Close front, sloping panel, roof and rear of a benchtop pump in one piece, 2,000 a year. In mm: x back from the front face, y right seen from behind, z up from the bench.

Corners (x, z): (0, 9.5), (0, 123.5), (90, 184), (250, 146), (250, 9.5). Side walls start at y ±78.5, with mitred 20 mm bottom flanges.

Front: drive nose 44 across at z 59.5, webbed to 9 mm lugs at y ±31, z 49.5; four M4 screws, 47.14 square.

Panel: film 141 × 80, centred 53.5 upslope. Roof: finger pocket 88 × 56, centred 44 behind the ridge.

Rear (y, z): inlet for 1.5 mm wall, 27.5 × 47.5, at (−47, 55.5); 80 mm fan at (16, 69.5); D-sub 15 at (−45, 121), D-sub 9 at (−5, 121); M4 at (−71, 114.5), (29, 114.5), (−71, 38).

Lifting load 46 N at the roof; IP31; ethanol wipes.

A housing mould would not pay at 2,000 a year, so I cut one strip of 1.5 mm stainless 304 by laser and bend it five times. The steel stands ethanol, and the thickness suits the inlet's snaps. The strip is 157 mm wide, fits between the side walls and is welded to them. At the bottom, front and rear turn in by 20 mm, mitred to meet the side flanges. The three upper bends have 6.5 mm inside radius.

The openings leave 0.5 mm round the drive's nose and lugs and round the film. The roof opening, 40 mm long, begins 18 mm behind the pocket's front, so that the fingers can hook in under the roof's edge. The D-sub cut-outs are 3.6 mm wider than the sockets' shells, to pass the plug. The fan blows through fifteen slots 2 mm wide, since IP31 must keep out a 2.5 mm wire.

The model, in CadQuery:

```python
"""Shell. Front wall, panel, roof and rear wall, bent from one strip."""

import math

import cadquery as cq

SHEET, BEND_R, ROUND_R, FLANGE = 1.5, 1.5, 6.5, 20
LENGTH, WIDTH, UNDER = 250, 160, 9.5
EAVE, RIDGE, TAIL = (0, 123.5), (90, 184), (LENGTH, 146)
INSIDE = WIDTH / 2 - SHEET
AXIS_Z = 59.5
VENT, VENT_PITCH = 2, 4.5  # narrow enough for IP31
PANEL_AT = 53.5
OVERLAY = (142, 81)
GRASP_AT, GRASP = 54, (88, 40)
INLET_AT = (-47, 55.5)
INLET_CUT = (27.5, 47.5)
FAN_AT = (16, 69.5)
FAN_PITCH = 71.5
FAN_BORE = 76
FAN_PINS = [(FAN_AT[0] + s * FAN_PITCH / 2, FAN_AT[1] + t * FAN_PITCH / 2) for s in (-1, 1) for t in (-1, 1)]
SUB_Z = 121
SUB_15, SUB_9 = (-45, 25.2, 33.3), (-5, 16.9, 25)  # place, shell and jack screw pitch to IEC 60807 (D-sub)
SUB_CUT = (3.6, 11.4)  # a cut-out is so much wider than its socket's shell, and so high: the plug's shell passes the wall
JACKS = [(y + s * pitch / 2, SUB_Z) for y, _, pitch in (SUB_15, SUB_9) for s in (-1, 1)]
PORT_SCREWS, EARTH_AT = [(-71, 114.5), (29, 114.5)], (-71, 38)  # places across the rear wall
MOUNTS = [(31, -10), (-31, -10)]
MOTOR_PITCH = 47.14
MOTOR_HOLES = [(s * MOTOR_PITCH / 2, t * MOTOR_PITCH / 2) for s in (-1, 1) for t in (-1, 1)]
CUP_D = 44
LUG = 9


def slope(start, end, along):
    """The outside of a sloping face of the case: y runs from start toward end, x toward the case's -y side, left seen from behind."""
    way = cq.Vector(end[0] - start[0], 0, end[1] - start[1]).normalized()
    return cq.Plane(cq.Vector(start[0], 0, start[1]) + way * along, (0, -1, 0), (-way.z, 0, way.x))


HEAD = cq.Plane((0, 0, AXIS_Z), (0, -1, 0), (-1, 0, 0))
PANEL, ROOF = slope(EAVE, RIDGE, PANEL_AT), slope(RIDGE, TAIL, GRASP_AT)
REAR = cq.Plane((LENGTH, 0, 0), (0, 1, 0), (1, 0, 0))

bend = BEND_R + SHEET


def mitred(gap):
    """What the bottom flange of a side wall covers, widened by the gap at its mitres."""
    return (
        cq.Workplane("XY", origin=(0, 0, UNDER))
        .polyline([
            (bend - gap, -WIDTH / 2), (bend - gap, bend - WIDTH / 2), (FLANGE - gap, FLANGE - WIDTH / 2),
            (LENGTH - FLANGE + gap, FLANGE - WIDTH / 2), (LENGTH - bend + gap, bend - WIDTH / 2), (LENGTH - bend + gap, -WIDTH / 2),
        ])
        .close()
        .extrude(bend)
    )


def window(plane, size, radius, at=(0, 0)):
    """A rectangular opening with rounded corners, one sheet deep."""
    return (
        cq.Workplane(plane)
        .center(*at)
        .rect(*size)
        .extrude(-SHEET)
        .edges(cq.selectors.ParallelDirSelector(plane.zDir))
        .fillet(radius)
    )


def d_shape(wide, high, at):
    """A D-sub opening in the rear wall, its wide side up."""
    top = (wide + 1) / 2
    bottom = top - high / math.tan(math.radians(80))
    return (
        cq.Workplane(REAR)
        .center(*at)
        .polyline([(-bottom, -high / 2), (bottom, -high / 2), (top, high / 2), (-top, high / 2)])
        .close()
        .extrude(-SHEET)
        .edges("|X")
        .fillet(high / 4)
    )


# the bent strip
shell = (
    cq.Workplane("XZ", origin=(0, INSIDE, 0))
    .polyline([(0, UNDER), (LENGTH, UNDER), TAIL, RIDGE, EAVE])
    .close()
    .extrude(2 * INSIDE)
    .edges("|Y and (not <Z)")
    .fillet(ROUND_R + SHEET)
    .edges("|Y and <Z")
    .fillet(bend)
    .faces("|Y")
    .shell(-SHEET)
)

# the open underside, with mitred flanges at its ends
side = mitred(0.3).union(
    cq.Workplane("XY", origin=(LENGTH / 2, -WIDTH / 2, UNDER)).rect(LENGTH, 2 * (bend + 0.3)).extrude(bend)
)
middle = cq.Workplane("XY", origin=(LENGTH / 2, 0, UNDER)).rect(LENGTH - 2 * FLANGE, WIDTH).extrude(bend)
shell = shell.cut(side.mirror("XZ", union=True).union(middle))

# front wall
shell = shell.cut(cq.Workplane(HEAD).circle(CUP_D / 2 + 0.5).extrude(-SHEET))
for x, y in MOUNTS:
    slot = (
        cq.Workplane(HEAD)
        .center(x / 2, y / 2)
        .slot2D(math.hypot(x, y) + LUG + 1, LUG + 1, math.degrees(math.atan2(y, x)))
        .extrude(-SHEET)
    )
    shell = shell.cut(slot)
shell = shell.cut(cq.Workplane(HEAD).pushPoints(MOTOR_HOLES).circle(2.25).extrude(-SHEET))

# panel and roof
shell = shell.cut(window(PANEL, OVERLAY, 2))
shell = shell.cut(window(ROOF, GRASP, 1))  # its edges are rounded by hand as the case is brushed

# rear wall
shell = shell.cut(window(REAR, INLET_CUT, 1, INLET_AT))
shell = shell.cut(cq.Workplane(REAR).pushPoints([*FAN_PINS, *PORT_SCREWS, EARTH_AT]).circle(2.15).extrude(-SHEET))
shell = shell.cut(cq.Workplane(REAR).pushPoints(JACKS).circle(1.55).extrude(-SHEET))
for y, wide, _ in (SUB_15, SUB_9):
    shell = shell.cut(d_shape(wide + SUB_CUT[0], SUB_CUT[1], (y, SUB_Z)))
vents = cq.Workplane(REAR)
for row in range(-7, 8):
    vents = vents.pushPoints([(FAN_AT[0], FAN_AT[1] + row * VENT_PITCH)]).slot2D(
        round((FAN_BORE**2 - (2 * row * VENT_PITCH) ** 2) ** 0.5), VENT
    )
shell = shell.cut(vents.extrude(-SHEET))

result = shell
```
